Design the left fist of a small fighting figure. It strikes with its knuckles, square to the wrist's axis, and takes up to 3 N there. The arm ends in a 7.2 mm round knob, cut flat, from which a 4.68 mm peg stands 5.35 mm out, made for a 4.8 mm bore. The arm is 6 mm thick and leans 39° from the peg's axis at the knob, and less farther back, on a curve of 70 mm radius, with an 8.9 mm ring round it 8 mm back from the knob's centre. The peg has two sprung fingers, with barbs that reach 0.3 mm past the bore's wall and catch 4.3 mm from the flat, and nibs that want 30 notches, 0.2 mm deep, to click in. The fist should turn all round, hold its angle and pull off by hand without damage. It is light, indoor, and falls to the floor often; 200,000 a year.

The arm's peg does the springing, so the fist's side of the joint should be stiff: ABS, injection moulded. The fist is a shell with 1.05 mm walls, and up to 1.85 mm round the panels in its back. It is open at the palm, which keeps it light at the end of the arm and lets it draw sideways. With all its rooms cut off level under the panels, the knuckles would be up to 3.95 mm of solid ABS, and the two 5.2 mm barrels beside the wrist would be solid too. They would sink and slow the cooling. So the rooms in the fingers run on to 1.05 mm under the fingers' tops, which leaves about 1.55 mm over them at the knuckles and 1.8 mm behind them. The dish in each barrel is 3.1 mm across and 3.2 mm deep, which leaves 1.05 mm round it where the barrel stands free, and 1.2 mm at its foot. The thickest place left is beside the wrist's bore, with up to 2.9 mm between it and each dish. That keeps the joint stiff, but it sets the cooling time and may sink a little.

The wrist is a round boss, 7.2 mm across like the knob and 7.8 mm at its root, with a 4.8 mm bore. Thirty flutes, 0.2 mm deep, give clicks of 12°, and about 1 mm of wall or more stays behind them. The bore is 4.3 mm long, so the barbs open just past its end, into a slot 1.2 mm high. The slot runs out through the back of the cuff, where a slide can form it. Nothing stops the turn. If the ribs in the palm stood out to 3.3 mm from the level of the knob's centre, the leaning arm would pass them with only 0.1 mm to spare. The peg's play takes 0.06 mm of that, and moulding scatter can take the rest, so the arm might rub. Beside the wrist the ribs therefore end at 2.9 mm, which leaves 0.3 mm.

The fingertips lie 34 mm ahead of the wrist. Two long ribs stand inside the palm, one on each side of the boss.

The part in build123d (millimetres):

```python
"""Left fist. The origin is the centre of the arm's knob, whose flat is at x = -0.55; x runs along the peg into the fist, and the fingers point to -y."""

import math
from functools import cache
from build123d import *

THIN_WALL = 1.05
DRAFT = 1.5
PIN_DRAFT = 0.7
LEAD_IN = 0.3
CLICK_L = 4.3
BARB = 0.3  # with a ramp of 45 degrees behind it, so that a limb pulls off again
CLICKS = 30
FLUTE = 0.2
GUIDE_PLAY = 0.1
POSE = {"left": (46, -41), "right": (34, -29)}  # swivel and wrist
FIST_RIM, FIST_BACK, PANEL_DEPTH = -1.7, 6.7, 0.8
AHEAD, ABOVE, BELOW = (-1, 0), (0, 1), (0, -1)
FIST_BLOCKS = [  # (y0, y1, z0, z1) at the rim, height, bevels
    ((-29.5, -14.7, -8.2, 8.2), FIST_BACK, []),  # hand
    ((-24.5, -14.9, 4, 9.8), 6.5, [(ABOVE, 1.9, 1.6)]),
    ((-27.5, -14.9, -9.9, -4), 6.5, [(BELOW, 2, 1.9)]),
    ((-18, -9, -7.9, 7.9), 5.1, [(ABOVE, 1, 1), (BELOW, 1, 1)]),  # waist
    ((-12.8, -4, -10, 10), 6, [(ABOVE, 2.6, 2.4), (BELOW, 2.6, 2.4)]),  # cuff
    ((-13.4, -10.1, -11.8, 11.8), 6.6, [(ABOVE, 3.8, 3.3), (BELOW, 3.8, 3.3)]),
    ((-6.9, -3.6, -11.7, 11.7), 6.3, [(ABOVE, 4.1, 3.6), (BELOW, 4.1, 3.6)]),
    ((-32.5, -25, -6, 6), 6.3, [(AHEAD, 3, 2.8)]),  # web between the fingers
]
FINGERS = [((-34.4, -26.2, -2.5, 2.5), 8.3), ((-33.8, -26.3, 3, 8.4), 7.9), ((-33.8, -26.3, -8.4, -3), 7.9)]
FINGER_BEVEL = (AHEAD, 4.1, 4)
KNUCKLES = [(0, 8.8), (5.5, 8.4), (-5.5, 8.4)]  # z, x
KNUCKLE_Y = (-29.7, -25.7)
THUMB = [(-32, 5.3), (-20, 5.3), (-20.9, 12), (-24.3, 12)]
THUMB_BEVEL = (ABOVE, 3.5, 3.1)
CAP_X, CAP_W = 0.6, 3.8
CAP = [(-26, -8.9), (-23.8, -13.2), (-17.8, -13.2), (-15.8, -8.9)]
CAP_ROOM = [(-24.2, -10.1), (-23.1, -12.1), (-18.5, -12.1), (-17.6, -10.1)]
HAND_PANEL = [(-27, 5.8), (-16.7, 5.8)]
CUFF_PLATE = [(-12.8, 7.5), (-5.4, 7.5), (-1.5, 4.8), (1.3, 5.1), (3.3, 3.6)]
CUFF_PANEL = [(-11.2, 5.7), (-6.2, 5.9), (-3.4, 3.6), (1.8, 2.4)]
CUFF_ROOM = [(-11.5, 3), (-8.6, 5.8), (-5.8, 5.8), (-2.2, 3.2)]
PANEL_RIBS = [(-22.2, 4.2), (-19, 4.2), (-9.3, 4.5), (-6.2, 3.7)]  # y, half length
BARREL, BARREL_D, BARREL_X, BARREL_FLOOR = (-1.2, 6.9), 5.2, 2.0, 3.2  # a deep dish keeps each barrel from sinking
WRIST_BOX, WRIST_BOX_X = (-6, 3.4, -7.5, 7.5), 3.0
FIST_RIB = [(-26, 2.8), (-8.6, 2.8), (-5.6, 6.2), (3.6, 6.2), (3.6, 5.2), (4.8, 5.2), (4.8, 7.4), (-6.2, 7.4), (-9.2, 4), (-26, 4)]  # it turns in at its end
FIST_RIB_EDGE = [(5.6, -27), (2.6, -27), (2.4, -16), (-2.4, -8.9), (-2.9, -6), (-2.9, 5), (2.5, 5), (2.5, -4), (5.6, -4), (5.6, -12.3), (4.6, -12.3), (4.6, -15.4), (5.6, -15.4)]  # x, y; beside the wrist it clears the leaning arm by 0.3
KNOB_D, WRIST_BOSS_D, WRIST_BOSS_FACE = 7.2, 7.8, 1.6
WRIST_FACE = -0.55  # the knob is parted near its middle, so that the peg's fingers have their length
WRIST_PEG_D = 4.8
WRIST_CATCH = WRIST_FACE + CLICK_L
WRIST_FLOOR = 4.95


def side(x=0.0):
    """Sketch plane for (y, z) outlines; heights run along x."""
    return Plane.YZ.offset(x)


def both_ways(half):
    """A whole outline from its half with v >= 0."""
    return [*half, *((u, -v, *rest) for u, v, *rest in reversed(half) if v)]


def rect(u0, u1, v0, v1):
    return [(u0, v0), (u1, v0), (u1, v1), (u0, v1)]


def inset(outline, by):
    """The outline, anticlockwise, with each side moved inward."""
    if sum(a[0] * b[1] - b[0] * a[1] for a, b in zip(outline, [*outline[1:], outline[0]])) < 0:
        outline = outline[::-1]
    corners = [Vector(*p[:2]) for p in outline]
    inward = [Vector(0, 0, 1).cross(b - a).normalized() for a, b in zip(corners, [*corners[1:], corners[0]])]
    moved = [p + (inward[k - 1] + inward[k]) * (by / (1 + inward[k - 1].dot(inward[k]))) for k, p in enumerate(corners)]
    return [(p.X, p.Y, *q[2:]) for p, q in zip(moved, outline)]


def drafted_rims(outline, shrink, corner):
    """Root and tip of a drafted outline, with concentric round corners. A point's third number is its own radius."""
    around = zip([outline[-1], *outline], outline, [*outline[1:], outline[0]])
    outline = [b for a, b, c in around if abs((b[0] - a[0]) * (c[1] - b[1]) - (b[1] - a[1]) * (c[0] - b[0])) > 1e-6]
    levels = [[Vector(*p[:2]) for p in inset(outline, by)] for by in (0, shrink)]
    wanted = [p[2] if len(p) > 2 else corner for p in inset(outline, 0)]
    count, root = len(wanted), levels[0]
    ways = [(root[(k + 1) % count] - root[k]).normalized() for k in range(count)]
    turns = [math.atan2(ways[k - 1].cross(ways[k]).Z, ways[k - 1].dot(ways[k])) for k in range(count)]
    reach = [abs(math.tan(t / 2)) for t in turns]
    rims = []
    for by, points in zip((0, shrink), levels):
        arcs = []
        for k, p in enumerate(points):
            radius = wanted[k] + (shrink - by if turns[k] > 0 else by)
            start, end = p - ways[k - 1] * (radius * reach[k]), p + ways[k] * (radius * reach[k])
            arcs.append((start, ways[k - 1], end))
        edges = []
        for k, (start, way, end) in enumerate(arcs):
            edges += [Edge.make_tangent_arc(start, way, end), Edge.make_line(end, arcs[(k + 1) % count][0])]
        rims.append(Wire(edges))
    return rims


def pad(plane, outline, root, tip, corner=0.5, edge=0.0, draft=DRAFT):
    """A drafted extrusion that narrows from the height root to the height tip, where its edge is rounded."""
    rims = drafted_rims(outline, abs(tip - root) * math.tan(math.radians(draft)), corner)
    solid = Solid.make_loft([Pos(Z=height) * rim for height, rim in zip((root, tip), rims)], ruled=True)
    if edge:
        solid = solid.fillet(edge, solid.faces().sort_by(Axis.Z)[-1 if tip > root else 0].edges())
    return solid.transform_shape(plane.reverse_transform)


def prism(plane, outline, start, end):
    """A straight extrusion with sharp corners."""
    with BuildPart() as part:
        with BuildSketch(plane.offset(start)) as sketch:
            Polygon(*(p[:2] for p in inset(outline, 0)), align=None)
        extrude(sketch.sketch, end - start, dir=plane.z_dir)
    return part.part


def turned(plane, at, profile):
    """A round body about the plane's normal, from (radius, height) points; a third number rounds that corner."""
    with BuildPart() as part:
        with BuildSketch(Plane.XZ) as sketch:
            Polygon(*inset([(0, profile[0][1]), *(p[:2] for p in profile), (0, profile[-1][1])], 0), align=None)
            for r, h, radius in (p for p in profile if len(p) > 2):
                fillet(sketch.vertices().sort_by_distance((r, h))[0], radius)
        revolve(sketch.sketch, Axis.Z)
    return part.part.transform_shape(Plane(plane.location * Pos(*at)).reverse_transform)


def block(plane, outline, root, tip, bevels, edge=0.5, wall=0.0):
    """A drafted block with round edges; a bevel (way, across, down) cuts its tip on that side. With wall, the room inside it."""
    top = inset(outline, (tip - root) * math.tan(math.radians(DRAFT)))
    body = hull([(*p, root) for p in outline] + [(*p, tip) for p in top])
    for way, across, down in bevels:
        way = Vector(way)
        reach = max(way.dot(Vector(p)) for p in top)
        body = body.split(Plane(way * (reach - across) + (0, 0, tip), z_dir=way * down + (0, 0, across)), Keep.BOTTOM)
    body = softened(body, edge, wall) if wall else body.fillet(edge, [e for e in body.edges() if e.center().Z > root + 0.1])
    return body.transform_shape(plane.reverse_transform)


def softened(body, edge, wall=0.0):
    """A convex body with all its edges rounded; with wall, the room inside it."""
    kernel = body
    for face in body.faces():
        way = face.normal_at()
        kernel = kernel.split(Plane(face.center() - way * (wall or edge), z_dir=way), Keep.BOTTOM)
    return kernel if wall else kernel.offset_3d(None, edge, kind=Kind.ARC)


def bead(start, end, d):
    """A half-buried rib with round ends."""
    start, end = Vector(start), Vector(end)
    length = (end - start).length
    with BuildPart() as part:
        with BuildSketch(Plane.XZ) as sketch:
            with Locations((0, length / 2)):
                SlotCenterToCenter(length, d, rotation=90)
            split(sketch.sketch, Plane.YZ)
        revolve(sketch.sketch, Axis.Z)
    return part.part.transform_shape(Plane(start, z_dir=end - start).reverse_transform)


def flutes(radius, depth, count, first):
    """A round outline with V flutes, the first of them at that angle."""
    half = math.degrees(abs(depth) / radius)
    corners = [(radius + out, first + 360 * k / count + aside) for k in range(count) for out, aside in ((0, -half), (depth, 0), (0, half))]
    return [tuple(Vector(r, 0).rotate(Axis.Z, a))[:2] for r, a in corners]


def click_bore(plane, at, d, mouth, end, first):
    """The fluted room for a click peg, with a lead-in at its mouth."""
    lead = FLUTE + LEAD_IN / 2
    cone = turned(plane, at, [(d / 2 + lead, mouth), (d / 2 - 0.1, mouth + math.copysign(lead + 0.1, end - mouth))])
    return cone.fuse(prism(plane, [(at[0] + u, at[1] + v) for u, v in flutes(d / 2, FLUTE, CLICKS, first)], mouth, end))


def hull(points):
    return ConvexPolyhedron(points, mode=Mode.PRIVATE).solid()


def fist_blocks(wall=0.0):
    """Hand, fingers, thumb and cuff, or with wall the room in each."""
    root = FIST_RIM - 2 * wall
    blocks = [block(side(), rect(*spans), root, top, bevels, 0.5, wall) for spans, top, bevels in FIST_BLOCKS]
    blocks += [block(side(), rect(*spans), root, top, [FINGER_BEVEL], 0.9, wall) for spans, top in FINGERS]
    return [*blocks, block(side(), THUMB, root, FIST_BACK - 0.3, [THUMB_BEVEL], 0.7, wall)]


def wrist_catch(mouth=4.0):
    """The slot behind the wrist's socket, in which the peg's barb catches."""
    half = WRIST_PEG_D / 2 + BARB + GUIDE_PLAY
    return pad(side(), rect(-half, mouth + 3, -half, half), WRIST_CATCH, WRIST_FLOOR, half - 0.1, draft=0)


@cache
def make_left_fist():
    wall, floor, r = side(), FIST_BACK - PANEL_DEPTH, BARREL_D / 2
    with BuildPart() as fist:
        add(fist_blocks())
        add(pad(wall, rect(*WRIST_BOX), FIST_RIM - 1, WRIST_BOX_X, 0.5, 0.4, PIN_DRAFT))
        add(pad(wall, both_ways(CUFF_PLATE), WRIST_BOX_X - 0.5, FIST_BACK, 0.5, 0.4, 2))
        add(pad(wall, CAP, CAP_X, CAP_W, 1.2, 1, 4))
        for z in (BARREL[1], -BARREL[1]):
            add(turned(wall, (BARREL[0], z), [(r + 0.1, BARREL_X), (r, FIST_BACK - 0.3, 0.3), (r - THIN_WALL, FIST_BACK - 0.3, 0.2), (r - THIN_WALL - 0.05, BARREL_FLOOR)]))
        for panel in (HAND_PANEL, CUFF_PANEL):
            add(pad(wall, both_ways(panel), FIST_BACK + 0.05, floor, 0.4, draft=25), mode=Mode.SUBTRACT)
        add([pad(wall, rect(*KNUCKLE_Y, z - 2.1, z + 2.1), floor - 0.3, x, 0.8, 0.6, 3) for z, x in KNUCKLES])
        add([bead((floor - 0.1, y, -z), (floor - 0.1, y, z), 1.3) for y, z in PANEL_RIBS])
        split(bisect_by=side(FIST_RIM))
        *rooms, thumb = fist_blocks(THIN_WALL)
        rooms, fingers = [*rooms[:len(FIST_BLOCKS)], thumb], rooms[len(FIST_BLOCKS):]
        add([room.split(side(floor - THIN_WALL), Keep.BOTTOM) for room in rooms] + fingers, mode=Mode.SUBTRACT)  # the rooms end under the panels, but the fingers' run on under the knuckles
        add(pad(wall, rect(-8, 5, -6.5, 6.5), FIST_RIM - 1, WRIST_BOX_X - 1.1, draft=PIN_DRAFT), mode=Mode.SUBTRACT)
        add(pad(wall, both_ways(CUFF_ROOM), FIST_RIM - 1, floor - THIN_WALL - 0.1, 0.2, draft=PIN_DRAFT), mode=Mode.SUBTRACT)
        add(pad(wall, CAP_ROOM, CAP_X, CAP_W - 1.2, 0.3), mode=Mode.SUBTRACT)
        rib = pad(wall, FIST_RIB, 5.7, -3.4, 0.2, draft=0.5) & prism(Plane.XY, FIST_RIB_EDGE, 0, 10)
        add([rib, rib.solid().mirror(Plane.XY)])
        add(turned(wall, (0, 0), [(WRIST_BOSS_D / 2 + 0.05, floor - 0.5), (WRIST_BOSS_D / 2, WRIST_BOSS_FACE, 0.2), (KNOB_D / 2, WRIST_BOSS_FACE), (KNOB_D / 2 - 0.05, WRIST_FACE)]))
        add([click_bore(wall, (0, 0), WRIST_PEG_D, WRIST_FACE, WRIST_CATCH, 90 - POSE["left"][1]), wrist_catch()], mode=Mode.SUBTRACT)
    return fist.part


result = make_left_fist()
```
